- Lower half of the detachable nose of an unmanned aircraft. It encloses the payload bay and lets in cooling air for the avionics behind it.
- Datum: nose tip for lengths, parting plane with the upper half for heights.
- At 612 mm the nose meets the pod, whose outline there is 264 mm wide at the parting plane and 159 mm deep below it.
- Three cross frames bond inside, centred at 220, 446 and 610.5 mm.
- The payload stands 97 mm below the plane, 150 mm wide, from 300 to 500 mm, through a window in the middle frame.
- Load: 10 kg at 4.6 g on landing, 450 N at 400 mm, passed back to the joint.
- At least 500 mm² of air inlet near the tip. Rain must drain ahead of the last frame.
- Flies at 120 km/h in sun and showers.
- 40 a year.

The 450 N acts 212 mm ahead of the joint: 95 N m. Over a nose almost 300 mm deep that is only some 320 N in the skin, so stiffness and mass decide, not strength. I lay carbon fabric and a thin foam core in a female mould, 1.5 mm in all. The mould gives the smooth outer face, and 40 a year wear out no tool.

The shell parts at its widest line, with 3 degrees of draft below, so it lifts straight out. I trim it 0.09 mm short of the parting plane and 0.15 mm short of the joint to leave room for glue and an even seat.

Twelve 8 mm holes under the chin, at 18, 28 and 40 mm, give 603 mm² where the air is dammed up. Round holes are drilled after cure and need no grille. Three more on the lowest line, at 205, 430 and 590 mm, drain the bays, one ahead of each frame. The frames are closed up to 100 mm below the parting plane, so with a drain in the rear bay alone over a litre of rain could stand in the other two.

CAD program (CadQuery, mm):

```python
"""Nose bottom. Air for the avionics enters at its chin. Stations run aft from the nose tip along -y; the parting plane lies at z = 430."""

import math
import cadquery as cq

BOND = 0.15  # a glue line
SEAM = 0.09  # half of the bonded seam between two half shells
DRAFT, OVERRUN = 3, 30  # of the moulds, and how far they run on past a skin's trimmed end
SKIN = 1.5
POD_Z = 430
# rows: station, centre, half width, bottom, widest line, top, fullness
POD = ((0, 0, 124, 282, POD_Z, 556, 2.5), (200, 0, 125, 280, POD_Z, 557, 2.5), (420, 0, 128, 276, POD_Z, 561, 2.7), (660, 0, 132.5, 271, POD_Z, 566, 3.3),
       (750, 0, 132.5, 271, POD_Z, 568, 3.4), (950, 0, 124, 278, POD_Z, 565, 3.4), (1140, 0, 110, 290, POD_Z, 546, 3.4))
POD_NOSE = (420, 2.15)  # dome: depth, fullness
NOSE_JOINT = 612
AIR_D = 8
AIR_INLETS = ((18, 28, 40), (7, 21))
NOSE_DRAINS = (205, 430, 590)  # stations, one ahead of each frame


def solve(function, low, high):
    """Where a steady function passes zero."""
    for _ in range(40):
        middle = (low + high) / 2
        low, high = (middle, high) if function(middle) * function(low) > 0 else (low, middle)
    return low


def blend(rows, at):
    """The row at a place, on curves that pass through the given rows and never overshoot them."""
    rates = [[(v - u) / (b[0] - a[0]) for u, v in zip(a, b)] for a, b in zip(rows, rows[1:])]
    slopes = [rates[0], *([2 * p * q / (p + q) if p * q > 0 else 0 for p, q in zip(a, b)] for a, b in zip(rates, rates[1:])), rates[-1]]
    k = min(max(sum(r[0] <= at for r in rows) - 1, 0), len(rows) - 2)
    h = rows[k + 1][0] - rows[k][0]
    t = (at - rows[k][0]) / h
    return [(1 + 2 * t) * (1 - t) ** 2 * a + t * (1 - t) ** 2 * h * p + t * t * (3 - 2 * t) * b + t * t * (t - 1) * h * q for a, b, p, q in zip(rows[k], rows[k + 1], slopes[k], slopes[k + 1])]


def hull_row(station):
    """Centre, half width, bottom, widest line and fullness at a station, with the domed nose."""
    _, x, half, low, mid, _, full = blend(POD, station)
    depth, power = POD_NOSE
    if station < depth:
        f = (1 - (1 - station / depth) ** power) ** (1 / power)
        half, low = half * f, mid + (low - mid) * f
    return x, half, low, mid, full


def hull_point(station, angle):
    """A point of the lower skin: the angle runs from the right rim (0) to the left one (180)."""
    x, half, low, mid, full = hull_row(station)
    c, s = math.cos(math.radians(angle)), math.sin(math.radians(angle))
    r, high = (abs(c) ** full + abs(s) ** full) ** (-1 / full), mid - low
    return cq.Vector(x + (half - math.tan(math.radians(DRAFT)) * high * r * s) * r * c, -station, mid - high * r * s)


def hull_plane(station, angle, inset=0.0):
    """The plane that touches the skin there, set in by a wall; it faces outward."""
    along = (hull_point(station + 0.001, angle) - hull_point(station - 0.001, angle)).normalized()
    across = (hull_point(station, angle + 0.01) - hull_point(station, angle - 0.01)).normalized()
    out = along.cross(across).normalized()
    return cq.Plane(hull_point(station, angle) - out * inset, along, out)


def hull_arc(station, inset, flat):
    """Points across the lower half of the hull, a wall inside the skin; flat keeps them in one plane."""
    places = [hull_plane(station, 180 * k / 20, inset).origin for k in range(21)]
    y, mid = sum(p.y for p in places) / len(places), hull_row(station)[3]
    return [cq.Vector(p.x, y if flat else p.y, mid if k in (0, 20) else p.z) for k, p in enumerate(places)]


def hull_wire(station, inset, skirt, flat):
    """The outline of the lower half at a station, with a skirt past the widest line."""
    arc = hull_arc(station, inset, flat)
    flare = skirt * math.tan(math.radians(DRAFT))
    corners = [arc[-1], arc[-1] + cq.Vector(-flare, 0, skirt), arc[0] + cq.Vector(flare, 0, skirt), arc[0]]
    return cq.Wire.assembleEdges([
        cq.Edge.makeSpline(arc, parameters=list(range(len(arc)))),
        *(cq.Edge.makeLine(a, b) for a, b in zip(corners, corners[1:])),
    ])


def hull_body(start, end, inset, skirt):
    """The lower hull between two stations, lofted through sections that lie closer at the domed nose."""
    start = max(start, 0.04)
    fine = [start + (end - start) * (1 - math.cos(math.pi * k / 600)) / 2 for k in range(601)]
    widest = hull_row((start + end) / 2)[1]
    run = [0]
    for a, b in zip(fine, fine[1:]):
        step = min(30, widest / 8 + a / 8)
        run.append(run[-1] + math.hypot(b - a, hull_row(b)[1] - hull_row(a)[1]) / step)
    count = max(round(run[-1]), 6)
    stations = [start, *(fine[sum(r <= run[-1] * k / count for r in run)] for k in range(1, count)), end]
    return cq.Workplane(obj=cq.Solid.makeLoft([hull_wire(s, inset, skirt, flat=s in (start, end)) for s in stations]))


def hull_skin(start, end, wall):
    """A moulded half shell between two stations, trimmed just short of the parting."""
    outer = hull_body(start - OVERRUN, end + OVERRUN, 0, 1)
    inner = hull_body(start - OVERRUN - 8, end + OVERRUN + 8, wall, 6)
    trim = cq.Workplane().box(600, end - start, 300, centered=False).translate((-300, -end, POD_Z - SEAM - 300))
    return outer.cut(inner).intersect(trim)


def hull_seat(station, x):
    """The place on the right of the skin at an offset; it faces outward."""
    return hull_plane(station, solve(lambda angle: hull_point(station, angle).x - x, 0.1, 90))


INLETS = [hull_seat(station, x) for station in AIR_INLETS[0] for x in AIR_INLETS[1]]
DRAINS = [hull_plane(station, 90) for station in NOSE_DRAINS]

shell = hull_skin(0, NOSE_JOINT - BOND, SKIN)
for place in INLETS:
    drill = cq.Workplane(place).cylinder(10, AIR_D / 2)
    shell = shell.cut(drill).cut(drill.mirror("YZ"))
for place in DRAINS:
    shell = shell.cut(cq.Workplane(place).cylinder(10, AIR_D / 2))

result = shell
```
